A robot's front bumper must return after each knock. Design the one spring that pushes it forward; we build 300,000 robots a year.

Measure from the body centre at floor level, y forward, z up. The bumper's inner wall is a cylinder of radius 172.4 at the spring's height. Above z 31 a window's flange stands 1.3 mm in from it, out to x ±45. The bumper moves back 4 mm and up to 2.5 mm to either side. At rest it should be pushed with about 3 N, and with no more than 6 N when fully in.

Two bosses for 2.2 mm screws stand at x ±5.5, y 149, with their tops at z 37.5. A wall below ends at z 22.5, a sensor above starts at z 40, and posts behind end at y 145.5. The caster's well, up to z 33, reaches forward to y 155.5. Wet dust gets in.

One leaf with two wings pushes at both sides of the centre, so the bumper comes back straight. I blank it from 0.3 mm stainless 301 strip and bend it on a multi-slide; it needs no plating against damp.

The leaf is 10 mm high, from z 23 to 33. Its wings are 35.4 mm long and sit 13 degrees forward, with tips on the bumper's wall. They bend from the edge of the tab, 4 mm nearer the middle, so each has a rate of 3 x 190,000 x 0.0225 / 39.4³ = 0.21 N/mm. Formed 12 degrees further out than they sit, the wings are preloaded by 7.5 mm, which gives 3.1 N together. With 4 mm of travel that becomes 4.8 N, and the root sees 2.4 x 39.4 / 0.15 = 630 MPa, which hard 301 strip bears. The leaf's middle hangs from the tab by its upper edge and gives a little too, so I trim the forming angle on the first parts until they push with 3 N at rest.

A 20 mm wide tab rises from the middle and bends back over the bosses, with two 2.5 mm holes.

CAD program (build123d, mm):

```python
"""Bumper spring. A leaf with two wings and a tab that is screwed down; it stands as in the robot"""

from math import cos, radians, sin
from build123d import *

SIDES = (1, -1)
SMALL_CLEAR = 2.5
LEAF_T, LEAF_BEND, LEAF_Y, LEAF_Z, LEAF_W, LEAF_FLAT, LEAF_WING, LEAF_ANGLE = 0.3, 1.5, 157, 23, 10, 14, 35.4, 13
LEAF_SEAT, LEAF_SCREW, LEAF_TAB, LEAF_TAB_END = 37.5, (5.5, 149), 10, 146


def outline(points, r=0):
    face = Face(Wire.make_polygon(points))
    face = face if face.normal_at().Z > 0 else Face(Wire.make_polygon(points[::-1]))
    return face.fillet_2d(r, face.vertices()) if r else face


def rect(x0, x1, y0, y1, r=0):
    return outline([(x0, y0), (x1, y0), (x1, y1), (x0, y1)], r)


def disc(d, at=(0, 0)):
    return Face(Wire.make_circle(d / 2, Plane((*at, 0))))


def discs(d, places):
    return [disc(d, at) for at in places]


def ring(outer, inner, at=(0, 0)):
    return disc(outer, at) - disc(inner, at)


def polar(r, angle, about=(0, 0)):
    return about[0] + r * cos(radians(angle)), about[1] + r * sin(radians(angle))


def both(places):
    """The places on the right, then their mirror images."""
    return [(s * x, y) for s in SIDES for x, y in places]


def paired(sketch):
    return [sketch, sketch.mirror(Plane.YZ)]


def plate(sketch, z0, z1, on=Plane.XY):
    """A straight extrusion."""
    extrude([on * Pos(0, 0, z0) * f for part in (sketch if isinstance(sketch, list) else [sketch]) for f in part.faces()], z1 - z0, dir=on.z_dir)


def opening(sketch, z0, z1, on=Plane.XY):
    """A straight cut."""
    extrude([on * Pos(0, 0, z0) * f for part in (sketch if isinstance(sketch, list) else [sketch]) for f in part.faces()], z1 - z0, dir=on.z_dir,
            mode=Mode.SUBTRACT)


ALONG_X = Plane.YZ  # sketches in (y, z), drawn along x

def wing(side):
    centre, outer = (LEAF_FLAT, LEAF_Y + LEAF_T + LEAF_BEND), LEAF_BEND + LEAF_T
    bend = ring(2 * outer, 2 * LEAF_BEND, centre) & outline([centre, polar(5, -90, centre), polar(5, LEAF_ANGLE - 90, centre)])
    root = [polar(r, LEAF_ANGLE - 90, centre) for r in (LEAF_BEND, outer)]
    return paired(bend + outline(root + [polar(LEAF_WING, LEAF_ANGLE, at) for at in root[::-1]]))[side < 0]
knee = (LEAF_Y - LEAF_BEND, LEAF_SEAT - LEAF_BEND)
with BuildPart() as part:
    plate([rect(-LEAF_FLAT, LEAF_FLAT, LEAF_Y, LEAF_Y + LEAF_T), wing(1), wing(-1)], LEAF_Z, LEAF_Z + LEAF_W)
    bend = ring(2 * (LEAF_BEND + LEAF_T), 2 * LEAF_BEND, knee) & rect(knee[0], 200, knee[1], 200)
    tab = bend + rect(LEAF_TAB_END, knee[0], LEAF_SEAT, LEAF_SEAT + LEAF_T)
    plate(tab + rect(LEAF_Y, LEAF_Y + LEAF_T, LEAF_Z + LEAF_W, knee[1]), -LEAF_TAB, LEAF_TAB, ALONG_X)
    opening(discs(SMALL_CLEAR, both([LEAF_SCREW])), LEAF_SEAT, LEAF_SEAT + LEAF_T)

result = part.part
```
